Small shears spring open when released, so something has to hold the handles shut in a tool roll. It must stay attached to one handle, slip over the end of the other with one hand, and not scratch or press into the palm.

Datum: the inner face of the carrying grip, where a 3 mm rivet comes through square to it. A 7 mm washer, 0.5 mm thick, goes under the rivet's set end. With the tool shut, the other grip's inner face is 29 mm away and its outer face 38.6 mm. That grip is 8.6 mm high there. Its end lies further back and turns inward, so the keeper must swing about 47 degrees from square to pass it.

The handles push apart with about 6 N at this point. The workshop is dry, with some oil about. Make 10,000 a year.

Leather suits this: it is soft in the palm, bends to pass the handle end and needs no hinge. One straight strap, 10 mm wide and 1.2 mm thick, is cut and punched on a steel-rule die and folded over a form.

The loop is 40 mm long outside. That leaves 38.8 mm inside, just enough to pass round the outer face of the other grip, and the handles then pull it taut. It is 17 mm high at the carrying grip and narrows toward the far end, to about 9 mm inside, where the leather spreads to take a grip 8.6 mm high.

Both ends fold flat against the carrying grip and overlap, so one rivet holds them. Each runs 4.5 mm past the rivet's centre, and the 3.1 mm hole has 3.4 mm of leather on either side. At 6 N strength isn't an issue; the width is for handling. The loop leans 12 degrees toward the handle ends, the way it has to swing, which leaves about 35 for the leather to bend.

The part in FreeCAD (millimetres):

```python
"""Keeper loop."""

import FreeCAD as App
import Part
from FreeCAD import Vector
from math import cos, pi, radians, sin, tan

STRAP_W, STRAP_T, STRAP_LAP = 10, 1.2, 4.5      # each end runs that far past the rivet
LOOP_L, LOOP_H, LOOP_LEAN = 40, 17, 12          # outside sizes, and its lean toward the handle ends
ARCH_R, ARCH_TURN, BIGHT_R = 120, 10, 5         # on the middle of the leather
FOLD_R = (2, 2.02 + STRAP_T)                    # of the inner and the outer end
FOLD_AT = FOLD_R[1] + STRAP_T / 2               # from the grip to where the legs begin
LEG_Z = (LOOP_H - STRAP_T) / 2
RIVET_D = 3
HOLE_PLAY = 0.1                                 # round the rivet


def slope(angle):
    return tan(radians(angle))


LEG_X = (LEG_Z + FOLD_R[0] * (pi / 2 - 1)) * slope(LOOP_LEAN)       # the skew folds carry the legs so far back


def arc_points(y, z, radius, angles):
    """Points round a centre at y, z; the angles count from -Y toward +Z."""
    return [
        Vector(-STRAP_W / 2, y - radius * cos(radians(a)), z + radius * sin(radians(a)))
        for a in angles
    ]


def loop_outline(out):
    """The area within the loop, to a line that far out from the middle of the leather; y = 0 at the folds."""
    leg_z = LEG_Z + out
    arch_r = ARCH_R + out
    bight = LOOP_L - FOLD_AT - STRAP_T / 2 - BIGHT_R
    apex = bight + (BIGHT_R + out) / sin(radians(ARCH_TURN))
    knee = apex - leg_z / slope(ARCH_TURN)
    arch = knee - arch_r * slope(ARCH_TURN / 2)
    steep = 90 - ARCH_TURN
    middle = 90 - ARCH_TURN / 2

    top = arc_points(-arch, leg_z - arch_r, arch_r, (90, middle, steep))
    tip = arc_points(-bight, 0, BIGHT_R + out, (steep, 0, -steep))
    bottom = arc_points(-arch, arch_r - leg_z, arch_r, (-steep, -middle, -90))
    top_end = Vector(-STRAP_W / 2, FOLD_AT, leg_z)
    bottom_end = Vector(-STRAP_W / 2, FOLD_AT, -leg_z)
    curves = [
        Part.LineSegment(top_end, top[0]),
        Part.Arc(*top),
        Part.LineSegment(top[-1], tip[0]),
        Part.Arc(*tip),
        Part.LineSegment(tip[-1], bottom[0]),
        Part.Arc(*bottom),
        Part.LineSegment(bottom[-1], bottom_end),
        Part.LineSegment(bottom_end, top_end),
    ]
    return Part.Face(Part.Wire([curve.toShape() for curve in curves]))


across = Vector(STRAP_W, 0, 0)
inside = loop_outline(-STRAP_T / 2).extrude(across)
loop = loop_outline(STRAP_T / 2).extrude(across).cut(inside)
loop.rotate(Vector(0, 0, 0), Vector(0, 0, 1), LOOP_LEAN)
loop.translate(Vector(LEG_X, -FOLD_AT, 0))
beyond_folds = Part.makeBox(
    4 * LOOP_L, 2 * LOOP_L, 4 * LOOP_L,
    Vector(-2 * LOOP_L, -FOLD_AT - 2 * LOOP_L, -2 * LOOP_L),
)
loop = loop.common(beyond_folds)

# both ends fold flat onto the grip, one over the other
half_w = STRAP_W / 2 / cos(radians(LOOP_LEAN))
for radius, way in zip(FOLD_R, (1, -1)):
    center = Vector(LEG_X, -FOLD_AT, -way * LEG_Z)
    corners = [
        center + Vector(x, 0, z)
        for x, z in (
            (-half_w, -STRAP_T / 2),
            (half_w, -STRAP_T / 2),
            (half_w, STRAP_T / 2),
            (-half_w, STRAP_T / 2),
        )
    ]
    end = Part.makePolygon(corners + corners[:1])
    pivot = center + Vector(0, 0, way * radius)
    turned = [
        end.rotated(pivot, Vector(1, 0, 0), way * a)
        .translated(Vector(-radius * radians(a) * slope(LOOP_LEAN), 0, 0))
        for a in range(0, 91, 15)
    ]
    fold = Part.makeLoft(turned, True)
    tab = Vector(-slope(LOOP_LEAN), 0, way) * (LEG_Z - radius + STRAP_LAP)
    loop = loop.fuse(fold).fuse(Part.Face(turned[-1]).extrude(tab))

loop = loop.cut(Part.makeCylinder((RIVET_D + HOLE_PLAY) / 2, FOLD_AT, Vector(0, 0, 0), Vector(0, -1, 0)))

result = loop
Part.show(result)
```
